When a dividing head's spindle is freed and turned by hand, its angle is read on this part, which turns with the spindle and can be set to zero at any position. Behind the chuck's seating face the spindle is 72 mm in diameter for 17 mm, followed by an 80 mm thrust ring from 18.5 to 30 mm; at 30 mm stands a fixed flange, 88 mm in diameter, whose vernier lines divide 11° into six and need whole degrees beside them. The spindle moves back by up to 1.5 mm over its life while the flange stays, chips and coolant fall on it all day, and 600 a year are wanted.

A full circle of degree lines has to run close beside the vernier, on the same diameter. The ring is therefore 88 mm outside, where one degree is 0.77 mm. It is turned from free-cutting steel tube, and the lines are ruled 0.2 mm wide and deep. They are 4 mm long, the fives 6 mm and the tens 8 mm, so that fives and tens stand out. With lines alone, an angle would have to be counted round from zero, so the tens have engraved figures from 0 to 350, 2.5 mm high; between the longest lines and the screw hole 9.7 mm is free for them. Their straight strokes are as wide and deep as the lines, and a number of three figures takes 5 mm of the 7.7 mm from one ten to the next.

Its front part, 15 mm long, sits on the spindle with 0.02 mm of play. One radial M6 screw holds it there and lets it be turned to zero. The 8 mm wall takes an 8 mm screw without a projecting end. The screw must have a brass tip: bare steel would raise burrs on the spindle, and with so little play they would jam the ring.

Behind, a skirt of 82 mm bore covers the thrust ring and ends 0.3 mm from the vernier, which leaves chips little way in. The front stops 2 mm short of the chuck. When the spindle has moved back 1.5 mm and the ring is reset, 0.5 mm is still free.

The model, in CadQuery:

```python
"""Graduated ring. Its axis is z, which rises towards the chuck; the chuck's seating face is at z = 122."""

import cadquery as cq

EDGE = 0.5
TICK = 0.2
DIAL_TICK_L = 4
FIGURE_H, FIGURE_W, FIGURE_STEP = 2.5, 1.3, 2.4  # the step from figure to figure is in degrees
# The strokes of 0 to 9 run from corner to corner: 4 and 5 at the head, 2 and 3 half way, 0 and 1 at the foot
FIGURES = ("01540", "15", "453201", "4510 23", "423 51", "542310", "540132", "451", "01540 23", "324510")
FACE_D = 72
SHOULDER_Y = 105
THRUST_D = 80
DIAL_D, DIAL_Y, DIAL_SCREW_Y = 88, (92.3, 120), 113


def degree_scale(zero, marks, edge, length):
    """Lines (angle, from, to) along a drum; fives are half as long again, tens twice as long."""
    return [(zero + k, edge, edge + length * (2 + (k % 5 == 0) + (k % 10 == 0)) / 2) for k in marks]


def engraved(r, lines):
    vee = [(r - TICK, 0), (r + TICK, -TICK), (r + TICK, TICK)]
    return cq.Workplane("XY").newObject([
        cq.Workplane("XY", origin=(0, 0, start))
        .polyline(vee).close()
        .extrude(end - start)
        .rotate((0, 0, 0), (0, 0, 1), angle)
        .val()
        for angle, start, end in lines
    ])


def figure(r, foot, strokes):
    """One figure at angle 0, its head towards the chuck; its strokes are as wide and deep as the lines."""
    wide, high = FIGURE_W - TICK, (FIGURE_H - TICK) / 2
    shape = cq.Workplane("XY")
    for line in strokes.split():
        for a, b in zip(map(int, line), map(int, line[1:])):
            y = (a % 2 + b % 2 - 1) * wide / 2
            z = foot + (TICK + (a // 2 + b // 2) * high) / 2
            shape = shape.union(
                cq.Workplane("XY", origin=(r, y, z))
                .box(2 * TICK, abs(a % 2 - b % 2) * wide + TICK, abs(a // 2 - b // 2) * high + TICK)
            )
    return shape


def numbers(r, foot):
    """The tens from 0 to 350, each centred on its line."""
    figures = [figure(r, foot, strokes) for strokes in FIGURES]
    return cq.Workplane("XY").newObject([
        figures[int(digit)]
        .rotate((0, 0, 0), (0, 0, 1), ten + (k - (len(str(ten)) - 1) / 2) * FIGURE_STEP)
        .val()
        for ten in range(0, 360, 10)
        for k, digit in enumerate(str(ten))
    ])


DIAL_SCALE = degree_scale(0, range(360), DIAL_Y[0], DIAL_TICK_L)

bottom, top = DIAL_Y
outer_r, thrust_r, face_r = DIAL_D / 2, THRUST_D / 2 + 1, FACE_D / 2

dial = (
    cq.Workplane("XZ")
    .polyline([
        (outer_r - EDGE, bottom),
        (outer_r, bottom + EDGE),
        (outer_r, top - EDGE),
        (outer_r - EDGE, top),
        (face_r + EDGE, top),
        (face_r, top - EDGE),
        (face_r, SHOULDER_Y + EDGE),
        (face_r + EDGE, SHOULDER_Y),
        (thrust_r, SHOULDER_Y),
        (thrust_r, bottom + EDGE),
        (thrust_r + EDGE, bottom),
    ])
    .close()
    .revolve(360, (0, 0, 0), (0, 1, 0))
)
dial = dial.cut(engraved(DIAL_D / 2, DIAL_SCALE))
dial = dial.cut(numbers(DIAL_D / 2, DIAL_Y[0] + 2 * DIAL_TICK_L + 1))  # 1 mm beyond the longest lines
dial = dial.cut(cq.Workplane("YZ", origin=(0, 0, DIAL_SCREW_Y)).circle(6 / 2).extrude(DIAL_D))

result = dial
```
